A 0.38 kg obstacle radar on a spraying drone has to look out over the nose cover, and something must carry it there from the bracket inside. Its round base is 60 mm across and sits 47 mm above the bracket's flat top, on the same axis. Two M4 screws come up from under the bracket at (±18, -2) mm into the radar. Its cable runs down the axis to a 12 mm hole in the bracket. The bracket's flat top ends 11 mm ahead of the axis, toward -Y, where the sheet bends down. Two spars 10 mm high stand on it, their inner faces 33 mm to either side of the axis. The nose cover leaves a 68 mm opening round the pedestal. It is exposed to sun, spray and rotor vibration, and 20,000 are wanted a year.

The radar must not nod, so its screws need a stiff path down to the bracket. Two full-height posts, 9.6 mm across at the top, surround the M4 screws. Tightening them clamps radar, posts and bracket solidly together and spares the thin shell most of the load.

Round the posts stands a tapered shell, 65.2 mm across at the foot and 61.6 at the top, with a wall of a little over 2 mm. The wide foot resists rocking sideways and backward, and still clears the 68 mm opening and, by 0.4 mm a side, the spars. Its front overhangs the bracket's flat by 21.6 mm, so against a forward nod it bears only 9 mm ahead of the screws, and there the radar relies on their clamping. A 2.4 mm roof supports the radar's base and has a 16 mm hole for the cable.

Glass-filled nylon is stiff and tough enough for a vibrating 0.38 kg. The shell, posts and screw holes each taper to suit the mould half that forms them, and the underside is open, so a plain two-part injection mould makes it without slides.

CAD program (build123d, mm):

```python
"""Radar pedestal."""

import math
from build123d import *

CLEAR = {2: 2.4, 2.2: 2.5, 2.5: 2.9, 2.9: 3.3, 3: 3.4, 3.5: 3.9, 4: 4.5, 5: 5.5, 6: 6.6}  # clearance holes
ARM_LENGTH = 658
DIHEDRAL = 1
ROTOR = {"front": (715, -662, 310), "rear": (682, 662, 394)}
SWEEP = {"front": -32.5, "rear": 39.5}
SEAT_LONG = 34
FRAME_HALF = 36
RADAR_D = 60
RADAR_FOOT = 384
RADAR_SCREWS = [(-18, -2), (18, -2)]
BRACKET_SHEET = 3


def tan(degrees):
    return math.tan(math.radians(degrees))


def cut(*solids):
    add(list(solids), mode=Mode.SUBTRACT)


def arcs(corners, inset=0.0):
    """A polygon of corners (x, y, radius), moved inward by inset: each corner's first, middle and last point, anticlockwise."""
    if sum(a[0] * b[1] - a[1] * b[0] for a, b in zip(corners, [*corners[1:], corners[0]])) < 0:
        corners = corners[::-1]
    points, out = [Vector(c[0], c[1]) for c in corners], []
    for k, p in enumerate(points):
        u, v = (p - points[k - 1]).normalized(), (points[(k + 1) % len(points)] - p).normalized()
        turn, inward = math.atan2(u.cross(v).Z, u.dot(v)), Vector(-u.Y - v.Y, u.X + v.X).normalized()
        p = p + inward * (inset / math.cos(turn / 2))
        r = max(corners[k][2] - inset * math.copysign(1, turn), 0.2) if len(corners[k]) > 2 and corners[k][2] else 0
        reach = r * abs(math.tan(turn / 2))
        out.append((p - u * reach, p + inward * math.copysign(r / math.cos(turn / 2) - r, turn), p + v * reach))
    return out


def outline(corners, z=0.0, inset=0.0):
    ends, edges = arcs(corners, inset), []
    for (a, m, b), (c, _, _) in zip(ends, ends[1:] + ends[:1]):
        edges += [Edge.make_three_point_arc(a, m, b)] if (a - b).length > 1e-6 else []
        edges += [Edge.make_line(b, c)] if (b - c).length > 1e-6 else []
    return Wire(edges).moved(Pos(0, 0, z))


def spun(corners, at=Plane.XY):
    """The outline (radius, height, corner radius) revolved about the plane's normal."""
    return Solid.revolve(Face(outline(corners)).moved(Plane.XZ.location), 360, Axis.Z).moved(at.location)


def peg(x, y, d, z0, z1, draft=0.0, at=Plane.XY):
    """A boss or pin that is d across at z0 and narrows toward z1 by the draft."""
    base, high = Plane((x, y, z0), x_dir=(0.8, 0.6, 0), z_dir=(0, 0, z1 - z0)), abs(z1 - z0)
    solid = Solid.make_cone(d / 2, d / 2 - high * tan(draft), high, base) if draft else Solid.make_cylinder(d / 2, high, base)
    return solid.moved(at.location)


def arm_frame(end, side):
    """The arm's frame at its hinge: X along the tube, Z along the rotor's shaft."""
    x, y, z = ROTOR[end]
    heading = SWEEP[end] if side > 0 else 180 - SWEEP[end]
    return Pos(side * x, y, z) * Rot(0, 0, heading) * Rot(0, -DIHEDRAL, 0) * Pos(-ARM_LENGTH, 0, 0)


def spot(place, x, y, z):
    return (place * Pos(x, y, z)).position


def member_frame(end):
    """A cross member's frame: between its two hinge pads, Y away from the tank."""
    pad = spot(arm_frame(end, 1), -SEAT_LONG, 0, 0)
    return Pos(0, pad.Y, pad.Z) * Rot(0, 0, 180 * (end == "front"))


def deck(end):
    return member_frame(end).position.Z + FRAME_HALF


high, r = RADAR_FOOT - deck("front") - BRACKET_SHEET, RADAR_D / 2
with BuildPart() as pedestal:
    add(spun([(r + 2.6, 0), (r + 0.8, high, 1), (8, high), (8, high - 2.4), (r - 1.4, high - 2.4), (r + 0.3, 0)]))
    add([peg(x, y, 9.6, high - 1, 0, 0.7) for x, y in RADAR_SCREWS])
    cut(*(peg(x, y, CLEAR[4], 0, high, -0.6) for x, y in RADAR_SCREWS))

result = pedestal.part
```
